Outgoing cables of a 60 A fused switch, 10 to 2 AWG, end in this terminal: one for each phase and one for earth, 6,000 a year. The cable needs an 8.5 mm hole and is clamped by an M8 x 16 socket set screw from the front.

Datum is the M5 fixing screw, at the seat. On the phases a fuse clip, 18 mm long, sits on the terminal under the same screw, and its base must be 3 mm above the seat to match the clip at the fuse's other end. The fuse's end face is 11.5 mm from the screw, between 9.5 and 36.5 mm high, and needs an end stop with about 1 mm of play. On the side away from the cable a rib stands 9 mm from the screw. The chamber is 33 mm wide. On the earth place, two pegs 19.6 mm apart stop it turning.

Seen from the side, the terminal is an L: a 3 mm tongue under the clip and a block for the cable. That outline is constant across its width, so it is extruded in 6061-T6 and sawn into 19 mm slices, which fit between the earth pegs. Only the holes are machined. Tin plating keeps the aluminium joints sound.

The tongue ends at the rib, 9 mm from the screw, which keeps it square. Beside the 5.5 mm hole it has (19 - 5.5) x 3 = 40 mm², 1.5 A/mm² at 60 A.

The block starts 12.5 mm from the screw, 1 mm beyond the fuse, and is 22 mm high, so it serves as the fuse's end stop.

The cable hole is centred 8 mm up, with 3.75 mm of metal below it. Above it 9.7 mm is left for the M8 thread, and the block's 16 mm length gives that thread 4 mm walls.

The part in build123d (millimetres):

```python
"""Lug."""

from build123d import *

COPPER = 3
FUSE_PLAY = 1
CLIP_W = 18
CLIP_IN = 11.5
LUG_W, LUG_L, LUG_H, WIRE_D, WIRE_Z = 19, 16, 22, 8.5, 8  # takes 10 to 2 AWG
LUG_X = -CLIP_IN - FUSE_PLAY - LUG_L / 2
UP = (Align.CENTER, Align.CENTER, Align.MIN)


def patch(x0, x1, y0, y1):
    with BuildSketch() as area:
        with Locations(((x0 + x1) / 2, (y0 + y1) / 2)):
            Rectangle(abs(x1 - x0), abs(y1 - y0))
    return area.sketch


def lug_section():
    with BuildSketch() as section:
        add(patch(LUG_X, CLIP_W / 2, 0, COPPER))
        add(patch(LUG_X - LUG_L / 2, LUG_X + LUG_L / 2, 0, LUG_H))
        fillet(section.vertices(), 0.8)
    return section.sketch


with BuildPart() as lug:
    with BuildSketch(Plane.XZ):
        add(lug_section())
    extrude(amount=LUG_W / 2, both=True)
    with Locations((LUG_X, 0, WIRE_Z)):
        Cylinder(WIRE_D / 2, LUG_L + 2, rotation=(0, 90, 0), mode=Mode.SUBTRACT)
        Cylinder(8 / 2, LUG_H, align=UP, mode=Mode.SUBTRACT)  # M8
    Hole(5.5 / 2)

result = lug.part
```
